Under the lifting carriage of a wafer robot hangs a plate with the turning drive's motor, and two of these pieces, with an axle, hold it exactly 64 mm below the carriage. The carriage is 25 mm thick with a 5.5 mm hole and takes an M4 × 35 screw from above, over a 0.8 mm washer. The plate is 8 mm thick with a 4.5 mm hole for an M4 × 16 screw from below. A belt pulls the plate sideways with up to 185 N. A 120 mm disc turns about an axis 70.6 mm from the piece's own. Make 400 a year.

This is a spacer that also has to resist a side pull. Drawn 12 mm bar of 6061 needs no turning on its outside; it is only faced to 64 mm, chamfered and tapped M4 at both ends. The faced ends set the plate parallel to the carriage.

If one pillar took the whole 185 N as a cantilever, the stress would be 185 × 64 / 167 = 71 MPa, well under the alloy's yield. The disc's rim stays 4.6 mm away.

The threads are 11 mm deep. The upper screw enters by 35 − 25.8 = 9.2 mm and the lower by 8 mm, so neither reaches the thread's end. The end face also rests on metal all round the carriage's wide hole, so the drive can be slid to tighten its belt before the screws are pulled down.

CAD program (build123d, mm):

```python
"""Theta pillar."""

import math
from build123d import *

PITCH = {2: 0.4, 2.5: 0.45, 3: 0.5, 4: 0.7, 5: 0.8, 6: 1, 6.35: 1.27}
TAP_DRILL = {2: 1.6, 2.5: 2.05, 3: 2.5, 4: 3.3, 5: 4.2, 6: 5, 6.35: 5.1}
EDGE = 0.3  # lead-in on turned edges
PILLAR_D = 12
CARRIAGE_Z = 208
THETA_PLATE_Z = 136
THETA_PLATE_T = 8
THETA_PLATE_TOP = THETA_PLATE_Z + THETA_PLATE_T


def down(spots, z):
    """Places on a face that looks up."""
    return [Pos(x, y, z) for x, y in spots]


def up(spots, z):
    """Places on a face that looks down."""
    return [Pos(x, y, z) * Rot(180, 0, 0) for x, y in spots]


def drilled(places, d, depth):
    with Locations(*places):
        Hole(d / 2, depth)


def tapped(places, d, depth, through=False):
    """A thread at its major diameter; a blind one is drilled three pitches deeper."""
    drilled(places, d, depth)
    if not through:
        drilled(places, TAP_DRILL[d], depth + 3 * PITCH[d])


def contour(z0, outside, inside=(), edge=EDGE, square=()):
    """Half section (r, z) of a turned piece from steps (diameter, up to z), anticlockwise, with a lead-in on each free edge."""
    steps = lambda rows: [(d / 2, z) for (d, top), low in zip(rows, [z0] + [t for _, t in rows]) for z in (low, top)]
    corners = steps(outside) + steps(inside or [(0, outside[-1][1])])[::-1]
    points = []
    for a, b, c in zip(corners[-1:] + corners, corners, corners[1:] + corners[:1]):
        free = (b[0] - a[0]) * (c[1] - b[1]) - (b[1] - a[1]) * (c[0] - b[0]) > 0 and b[0] > 0 and b not in square
        if free and min(math.dist(a, b), math.dist(b, c)) > 1.5 * edge:
            points += [tuple(v + (w - v) * edge / math.dist(b, end) for v, w in zip(b, end)) for end in (a, c)]
        else:
            points.append(b)
    return points


def section(points):
    with BuildSketch(Plane.XZ) as half:
        Polygon(*points, align=None)
    return half.sketch


THETA_PILLAR_PROFILE = contour(THETA_PLATE_TOP, [(PILLAR_D, CARRIAGE_Z)])
profile = THETA_PILLAR_PROFILE

with BuildPart() as piece:
    revolve(section(profile), axis=Axis.Z)
    tapped(up([(0, 0)], min(z for _, z in profile)) + down([(0, 0)], max(z for _, z in profile)), 4, 11)

result = piece.part
```
